Needed: 60 end stops a year for the cross slide of a router. Each holds a rubber damper that catches the saddle near one end of a horizontal beam.

- Datum: the middle of the beam's length, and its flat front face. That face is 15 mm steel plate, which may be drilled and tapped.
- The saddle's side reaches 1210 mm from the middle at the end of travel. It must meet the damper 7 mm later.
- Damper: 34 mm diameter, 30 mm high, M8 stud 10 mm long. Its axis runs along the beam, 33 mm in front of the face.
- The face is 300 mm high, and the axis lies at half its height. A folding cover moves 59 mm in front of the face.
- Load: 65 J stopped in 14 mm, so 4.6 kN on average; allow 7 kN.

The damper's foot must stand at 1210 + 7 + 30 = 1247 mm, with its push 33 mm off the beam. The part must therefore resist tipping more than crushing.

A solid block of bright S235 bar does this without welding: 40 mm along the beam, 50 mm deep and 70 mm high. It stays 9 mm clear of the cover.

Two M8 screws go through from the front, 44 mm apart, with heads sunk 13 mm so that nothing can catch the cloth. At 7 kN the block tips about its edge, 20 mm from the screws. That asks 7 x 33 / 20 = 11.6 kN of the pair, well below their preload. Friction must hold the 7 kN sideways, which takes about 23 kN in each screw at 0.15. Class 8.8 gives only about 17 kN, so the screws are class 12.9, tightened with 36 N m to about 25 kN.

The damper's M8 thread runs right through the 40 mm, midway between the screws, so one block serves either end of the beam.

CAD program (CadQuery, mm):

```python
"""Stop block.

The origin is the middle of its back, which lies on the beam's front face, 1267 mm from the middle of the beam's length.
x runs along the beam, -y to the front and z up. X_BUFFER_Y counts from the beam's rail seats, which lie RAIL_BED_T in front of that face.
"""

import cadquery as cq


def pair(half, mid=0):
    return [mid - half, mid + half]


CLEAR = {3: 3.2, 4: 4.5, 5: 5.5, 6: 6.6, 8: 9, 10: 11, 12: 13.5, 16: 17.5}
SPOTFACE = {5: 10, 6: 11, 8: 15, 10: 18, 16: 34}
SEAT = 3
RAIL_BED_T = 15 - SEAT
X_BUFFER_Y = -21
STOP_BLOCK_L, STOP_BLOCK_W, STOP_BLOCK_H = 70, 40, 50

STOP_BLOCK_BOLTS = pair(22)

stop = (
    cq.Workplane("XY")
    .box(STOP_BLOCK_W, STOP_BLOCK_H, STOP_BLOCK_L)
    .translate((0, -STOP_BLOCK_H / 2, 0))
)

# bolt
stop = (
    stop.copyWorkplane(cq.Workplane("XZ", origin=(0, -STOP_BLOCK_H, 0)))
    .pushPoints([(0, z) for z in STOP_BLOCK_BOLTS])
    .cboreHole(CLEAR[8], SPOTFACE[8], 13)
)

# buffer
stop = (
    stop.copyWorkplane(cq.Workplane("YZ", origin=(STOP_BLOCK_W / 2, X_BUFFER_Y - RAIL_BED_T, 0)))
    .hole(8)
)

result = stop
```
